Three motor leads, 3.4 mm thick and 4.8 mm apart, need a soft seat where they leave the hot motor through a notch in its rim. The notch is 6.4 mm high between its floor and a screwed cover, 20 mm wide at 35 mm from the motor's axis and 16 mm wide at 40.5 mm, with the leads at mid height; a hard resin wedge is already cast on them, from 35 to 39 mm, 5 mm high and narrowing from 17.4 to 14.5 mm. A tug on the leads must pass from this wedge into the notch, and 1,200 are wanted each year.

The tug decides the shape. The block tapers with the notch, so pulling wedges it tighter, and the resin sits in a matching pocket 4 mm deep at the wide end. That leaves 1.4 mm of rubber at the sides and 0.85 mm above and below.

The rubber has to be squeezed to stay quiet, so it is 0.1 mm oversize on each side and 6.7 mm high for a 6.4 mm space. The three holes are 3.1 mm and grip the 3.4 mm leads. Past the taper it runs on parallel, to 10 mm in all, and so supports the leads beyond the rim's edge.

EPDM takes the warmth of the motor. It is pressed in a two-plate mould that parts at the wide end: the body draws out along its taper, and the core plate carries the pocket and the three pins.

The part in build123d (millimetres):

```python
"""Grommet. Its wide end is at z = 0, 35 mm from the motor's axis, and z points outward along the leads; x is its width and y its height."""

import math
from build123d import *

FLOOR_Z = 9
GATE_W, GATE_R, GATE_FLARE, GATE_TOP = 16, 40.5, 20, 15.4  # the leads drop into this notch, which narrows outward
LEAD_PITCH = 4.8
GROMMET_WALL, POTTING_L, POTTING_H = 1.3, 4, 5  # a wedge of resin on the strands, wider than the notch's mouth
GROMMET_R, GROMMET_L, GROMMET_HOLE, GROMMET_CORNER = 35, 10, 3.1, 0.5
GROMMET_SQUEEZE, GROMMET_CLAMPED = 0.1, 0.15  # at each side; at top and bottom


def gate_half(radius):
    """Half the width of the leads' notch, so far out from the axis."""
    return GATE_W / 2 + (GATE_R - radius) * math.tan(math.radians(GATE_FLARE))


def lead_wedge(wall, length, height):
    """A block along z that tapers like the leads' notch, and stays so far inside it."""
    taper = min(length, GATE_R - GROMMET_R)
    side = [(gate_half(GROMMET_R + min(z, taper)) - wall, z) for z in sorted({0, taper, length})]
    with BuildPart() as wedge:
        with BuildSketch(Plane.XZ):
            Polygon(*side, *[(-x, z) for x, z in side[::-1]], align=None)
        extrude(amount=height / 2, both=True)
        fillet([edge for edge in wedge.edges() if abs((edge % 0.5).Z) > 0.5], GROMMET_CORNER)
    return wedge.part


with BuildPart() as grommet:
    add(lead_wedge(-GROMMET_SQUEEZE, GROMMET_L, GATE_TOP - FLOOR_Z + 2 * GROMMET_CLAMPED))
    add(lead_wedge(GROMMET_WALL, POTTING_L, POTTING_H), mode=Mode.SUBTRACT)
    with GridLocations(LEAD_PITCH, 0, 3, 1):
        Hole(GROMMET_HOLE / 2)

result = grommet.part
```
